Design the outline and drilling of the small circuit board that an image sensor is soldered to; the circuit is laid out separately. From the board's centre (x right, y to the rear), the sensor's sixteen leads, 0.3 x 0.25 mm, come up in two rows along x, centred on the board and 11.43 mm apart, at 1.27 mm pitch, and end 1.9 mm above the seat; M2 screws with 4 mm heads hold the board down at ±(12.3, 10.3), and the tips of two other M2 screws rise through its level at ±(13.5, -11). Two connectors, 5.6 mm wide over their tails, stand lengthwise in y at (11.2, -1) and (-11.2, -2), 14.5 and 12 mm long, and the plate beneath is 32 x 27 mm. Yearly need: 300.

FR4 laminate, etched, drilled and routed, takes the circuit and the shape in one process chain.

The leads settle the thickness: 1 mm leaves them 0.9 mm proud for a solder joint, while common 1.6 mm board would leave 0.3 mm. Their holes are 0.6 mm, about 0.1 mm clear of a lead's corners all round.

At 30 mm wide, the board runs 1 mm past the connector tails. At 26 mm deep, it runs 0.7 mm past the screw heads and stays inside the plate.

Two opposite corners are cut away by 3.5 x 4 mm, which keeps the edge 1 mm from the rising screw tips. Every corner has a 0.8 mm radius, so a router can cut the inside ones. The holding screws pass 2.4 mm holes, with 0.2 mm around them to let the lead holes line up.

The model, in OpenSCAD:

```openscad
// Sensor board.

$fn = 96;

NOTCH_R = 0.8;
BOARD_SCREWS = [[-12.3, -10.3], [12.3, 10.3]];
SENSOR_L = 30;
SENSOR_W = 26;
SENSOR_CUT = [3.5, 4];
M2_CLEAR = 2.4;
PITCH = 1.27;
CCD_ROWS = 9 * PITCH;
CCD_WAYS = 8;
LEAD_HOLE_D = 0.6;
BOARD_T = 1;

eps = 0.01;

module sensor_outline() {
    difference() {
        // round the inner and outer corners alike
        offset(r = NOTCH_R) offset(r = -2 * NOTCH_R) offset(delta = NOTCH_R)
            difference() {
                square([SENSOR_L, SENSOR_W], center = true);
                for (s = [-1, 1])
                    translate([s * SENSOR_L / 2, -s * SENSOR_W / 2])
                        square(2 * SENSOR_CUT, center = true);
            }
        for (p = BOARD_SCREWS)
            translate(p) circle(d = M2_CLEAR);
    }
}

module board() {
    difference() {
        linear_extrude(BOARD_T) sensor_outline();
        for (i = [0 : CCD_WAYS - 1], s = [-1, 1])
            translate([(i - (CCD_WAYS - 1) / 2) * PITCH, s * CCD_ROWS / 2, -eps])
                cylinder(d = LEAD_HOLE_D, h = BOARD_T + 2 * eps);
    }
}

board();
```
